- Removable cover over a printer's drive space. Datum: left front corner, x right, y back.
- Plan 1,050 x 840 mm, right front corner cut off from (900, 0) to (1,050, 50). The front column covers x 0 to 312 back to y 80; a lifting hatch fills x 314 to 822 back to y 48.
- It lies on 30 mm frame tubes with M4 threads: at y 823.5, x 85, 385, 665 and 965; at x 16.5 and 1,033.5, y 145, 445 and 745.
- Hatch hinges lie on top, with M4 screws into the front tube at y 66.5, x 383, 413, 723 and 753. The tube's front face is at y 51.5.
- Signal light: M22 thread at (178, 105), base 44 mm across.
- M10 eye bolts at (1,033.5, 66.5), (16.5, 823.5) and (1,033.5, 823.5) must be usable with the roof on. Their threads start 4 mm under it, in posts 26 mm wide inside.
- Coolant filler: 30 mm neck, 8 mm below, at (65, 530); hands must reach its cap.
- Filament tubes bow up to about 2.5 mm under the roof.
- Earth lead from the frame, with a 6.3 mm push-on end, to the roof's underside at (120, 290).
- 60 a year.

With filament tubes moving about 2.5 mm below, the roof can have no ribs underneath. It is a laser-cut sheet of 1.5 mm DC01, powder coated, and the frame tubes keep its edge straight. Its middle, 987 x 727 mm between the tubes, is not held: flat, it would sag about 1 mm under its own 116 N/m² with the edges clamped and about 2 mm with them free to tilt; the plain plate formula gives 3.4 mm there, but leaves out that so thin a sheet also carries by stretching. Cold-rolled sheet of this size can come several millimetres out of flat besides, so a flat roof could touch the filament tubes. A shallow cross-break prevents that: two crossing creases lift the centre by 6 mm. Even the full 3.4 mm of sag then leaves it 2.6 mm above flat, and so 5.1 mm above the tubes, for what the sheet is out of flat. Halfway out to either side it rises only 3 mm and can sag 2.4 mm, which leaves about 3 mm. A third crease, pressed from the other side along y 130, keeps the sheet level under the signal light, which would lean by 1° on the slope. There the sheet can still sag about 0.7 mm, well within the 2.5 mm. At about 823,000 mm² x 1.5 mm x 7.85 g/cm³ it weighs 9.7 kg, which one person can lift off. Screws through powder coat are no sure earth, so a 6.3 mm tab, not drawn here, is welded underneath at (120, 290) before coating and kept free of powder.

Ten 4.5 mm holes take its own M4 screws. Four more lie under the hatch hinges, whose screws pass through the sheet into the front tube, so the hatch hangs on the tube and not on thin sheet.

The front edge is stepped: at y 80.5 behind the column, at y 51.5 behind the hatch, flush with the tube, and forward to y 0 over the right pillar.

Three 11 mm holes let the eye bolts through, so the printer can be hoisted with its roof on, but not with the sheet alone under their collars. These are 25 mm across and would press on unbacked sheet over the posts' hollows, where a slanting sling would bend the bolts. So the frame's designer is asked for a steel ring 17 mm across, 11 mm in the bore and 4 mm thick, tacked on each post's thread, also the one under the front column, and level with the post's top. On the roof, three fixed rings would have to drop between the welds round the threads all at once. Until the rings are in, the printer must not be hoisted by these bolts. With them, the slings must still pull straight up from a spreader frame, as the ring is narrower than the collar. The filler hole is 60 mm, which gives fingers 15 mm round the neck, and a blind grommet closes it. The signal light has a 22.5 mm hole.

The model, in build123d:

```python
"""Roof."""

from build123d import *

W, D = 1050, 840
BEVEL_X, BEVEL_Y = 900, 50
COLUMN_W, PILLAR_X = 312, 824
XC = (COLUMN_W + PILLAR_X) / 2
T = 1.5
TUBE = 30
FRAME_Y = BEVEL_Y + T
LEFT, RIGHT = T + TUBE / 2, W - T - TUBE / 2
FRONT, REAR = FRAME_Y + TUBE / 2, D - T - TUBE / 2
XM, YM = W / 2, (FRONT + REAR) / 2
LONG_HOLES = (-440, -140, 140, 440)
SIDE_HOLES = (-300, 0, 300)
EYE_THREAD = 10
HATCH_HINGE_X = (XC - 170, XC + 170)
COLUMN_TOP = 80
TOWER = (178, 105)
PUMP = (65, 530)
FILLER_HOLE = 60
BREAK_X, BREAK_Y, BREAK_H = (LEFT + TUBE / 2, RIGHT - TUBE / 2), (130, REAR - TUBE / 2), 6  # cross-break between the tubes, behind the signal light's base
HATCH_HINGE = (FRONT - BEVEL_Y, 15)  # its screws, across the pin and along it from the hinge's middle
CLEAR = {2: 2.4, 3: 3.4, 4: 4.5, 5: 5.5, 6: 6.6, 8: 9, 10: 11}
X, Y, Z = Vector(1, 0, 0), Vector(0, 1, 0), Vector(0, 0, 1)
AXES = {"x": X, "y": Y, "z": Z}
CUT = Mode.SUBTRACT


def raise_sketch(axis, sketch, span, mode=Mode.ADD):
    """Extrudes a sketch along an axis, between two levels."""
    plane = {"x": Plane.YZ.offset(min(span)), "y": Plane.XZ.offset(-min(span)), "z": Plane.XY.offset(min(span))}[axis]
    extrude(plane.location * sketch, amount=max(span) - min(span), dir=AXES[axis], mode=mode)


def rod(axis, d, places, span, mode=Mode.ADD):
    with BuildSketch(mode=Mode.PRIVATE) as outline:
        with Locations(*places):
            Circle(d / 2)
    raise_sketch(axis, outline.sketch, span, mode)


def drill(axis, d, places, span):
    rod(axis, d, places, span, CUT)


def profile(axis, corners, span, r=0, mode=Mode.ADD):
    with BuildSketch(mode=Mode.PRIVATE) as outline:
        Polygon(*corners, align=None)
        if r:
            fillet(outline.vertices(), r)
    raise_sketch(axis, outline.sketch, span, mode)


def hinge_holes(hinge, side, pins):
    """Screw places (across the pin, along it) of the leaves on one side of the pins at these places."""
    across, along = hinge
    return [(u + side * across, v + s * along) for u, v in pins for s in (-1, 1)]


def swapped(places):
    return [(v, u) for u, v in places]


HATCH_HOLES = {s: swapped(hinge_holes(HATCH_HINGE, s, [(BEVEL_Y, x) for x in HATCH_HINGE_X])) for s in (-1, 1)}
CORNERS = [(x, y) for y in (FRONT, REAR) for x in (LEFT, RIGHT)]
ROOF_SCREWS = [*((XM + x, REAR) for x in LONG_HOLES), *((x, YM + y) for x in (LEFT, RIGHT) for y in SIDE_HOLES)]

edge = COLUMN_TOP + 0.5
with BuildPart() as rise:  # two crossing gables, which meet in the creases
    profile("y", [(BREAK_X[0], 0), (BREAK_X[1], 0), (sum(BREAK_X) / 2, BREAK_H)], (0, D))
    profile("x", [(BREAK_Y[0], 0), (BREAK_Y[1], 0), (sum(BREAK_Y) / 2, BREAK_H)], (0, W), mode=Mode.INTERSECT)
with BuildPart() as roof:
    profile("z", [(0, edge), (COLUMN_W, edge), (COLUMN_W, FRAME_Y), (PILLAR_X, FRAME_Y), (PILLAR_X, 0), (BEVEL_X, 0), (W, BEVEL_Y), (W, D), (0, D)], (0, T))
    add(Pos(0, 0, T) * rise.part)  # lifts the sheet's top, and the cut its underside
    add(rise.part, mode=CUT)
    drill("z", CLEAR[4], ROOF_SCREWS + HATCH_HOLES[1], (0, T))
    drill("z", 22.5, [TOWER], (0, T))
    drill("z", CLEAR[EYE_THREAD], CORNERS[1:], (0, T))
    drill("z", FILLER_HOLE, [PUMP], (0, T + BREAK_H))  # over the coolant tank's cap

result = roof.part
```
